An operator leads a robot by hand, holding it at the wrist by two grips with buttons. This part is one grip; 400 a year.

It sits on a 76 mm metal cylinder. Heights are along the cylinder's axis, from the wrist's split:
- Two radial M3 threads at 15.5 and 34, and between them, at 24.75, a 6 mm hole for the button leads.
- A steel band that must stay free ends at 8.5. The cylinder ends at 50, and tools mount beyond it.
- Three sealed push buttons, 22 × 11 mm, each with an 18 × 7 body reaching 3.3 mm in: one under the thumb on either side, one at the outer end.
- No more than 90 mm from the axis to the outer end.
- A pull of 100 N at the outer end, from any side.
- Oily hands, chips, dripping water; no sharp edges.

The grip is a hollow box with round corners and three openings, made 400 times a year and held in the hand. Moulded PC-ABS in its final colour needs no painting.

It runs from 9 to 50 mm along the axis, clear of the band and flush with the cylinder's end. It is 42 wide and reaches 85 from the axis. The walls are 2.5 mm with 1° of draft, and the open side is curved to the cylinder.

Two deep wells lead the screws from the outer end to seats 3 mm above the metal, so no head stands where the hand lies. A 100 N pull has a lever of 47 mm. The worst screw, 25 mm from the tilting edge, takes less than 4700 / 25 = 188 N.

The end button lies between the wells, and its 18.4 × 7.4 opening just clears their posts. It forms in the line of draw; the two side openings each need a slide.

The wells' mouths have rims of 0.3 mm radius. The one at 15.5 cuts into the rounded outer edge, where a plain rim would leave an edge of about 50° and miss the need for no sharp edges. The end button, 0.3 mm away, leaves no room for more.

The part in build123d (millimetres):

```python
"""Pod."""

import math
from build123d import *

UP = (Align.CENTER, Align.CENTER, Align.MIN)
DOWN = (Align.CENTER, Align.CENTER, Align.MAX)
draft_angle = 1  # on moulded walls
cap_wall = 2.5
cylinder_d = 76  # of the metal cylinder
pod_x, pod_w, pod_z, pod_h, pod_r, pod_screw_zs, pod_seat = 85, 42, 9, 41, 7, (15.5, 34), 41
button_l, button_w, button_t, button_rim, button_x, button_z = 22, 11, 3.5, 2, 57, 24.75


def moulded(outside, room, reach):
    with BuildPart() as part:
        add(outside)
        add(reach, mode=Mode.INTERSECT)
        add(room, mode=Mode.SUBTRACT)
    return part.part


pod_rim = math.sqrt(cylinder_d ** 2 - pod_w ** 2) / 2  # where a pod's sides meet the metal cylinder
BUTTON_PLACES = [*(Pos(pod_rim, side * pod_w / 2, button_z) * Rot(0, 0, -side * draft_angle) * Pos(button_x - pod_rim) * Rot(-side * 90, 0, 0) for side in (1, -1)),
                 Plane((pod_x, 0, button_z), x_dir=(0, 1, 0), z_dir=(1, 0, 0)).location]


def button_hole(place, out=0):
    with BuildPart() as part:
        with BuildSketch(place * Pos(0, 0, -button_t)):
            SlotOverall(button_l - 2 * button_rim + 0.4, button_w - 2 * button_rim + 0.4)
        extrude(amount=button_t + out)
    return part.part


def pod_bodies():
    """A pod's outside, its hollow, and all that lies clear of the metal cylinder."""
    def body(inset):
        with BuildPart() as part:
            with BuildSketch(Plane.YZ.offset(pod_rim)):
                with Locations((0, pod_z + pod_h / 2)):
                    RectangleRounded(pod_w - 2 * inset, pod_h - 2 * inset, pod_r + 1.2 - inset)
            extrude(amount=pod_x - pod_rim - inset, taper=draft_angle)
            fillet(part.edges().group_by(Axis.X)[-1], pod_r - 1 - inset)
        return part.part

    seats, length = Locations(*(Pos(pod_seat, 0, z) * Rot(0, 90, 0) for z in pod_screw_zs)), pod_x - pod_seat
    with BuildPart() as outside:
        add(body(0))
        with seats:
            Cone(3, 3.46, length + 1, align=UP, mode=Mode.SUBTRACT)
        rims = [e for e in outside.edges() if e.center().X > pod_x - 3 and abs(e.center().Y) < 4 and e.center().Z < pod_screw_zs[1] + 5]
        fillet(rims, 0.3)  # of the wells' mouths; the end button leaves no room for more
    with BuildPart() as room:
        add(body(cap_wall))
        with seats, Locations((0, 0, -10)):
            Cone(4.6, 5.2, length + 10, align=UP, mode=Mode.SUBTRACT)
        with seats:
            Cylinder(1.8, 9, align=DOWN)
        add(button_hole(BUTTON_PLACES[2]))
    with BuildPart() as reach:
        with Locations((pod_rim, 0, button_z)):
            Box(200, 200, 200, align=(Align.MIN, Align.CENTER, Align.CENTER))
        Cylinder(cylinder_d / 2, 400, mode=Mode.SUBTRACT)
    return outside.part, room.part, reach.part


with BuildPart() as part:
    add(moulded(*pod_bodies()))
    add([button_hole(place, 1) for place in BUTTON_PLACES[:2]], mode=Mode.SUBTRACT)

result = part.part
```
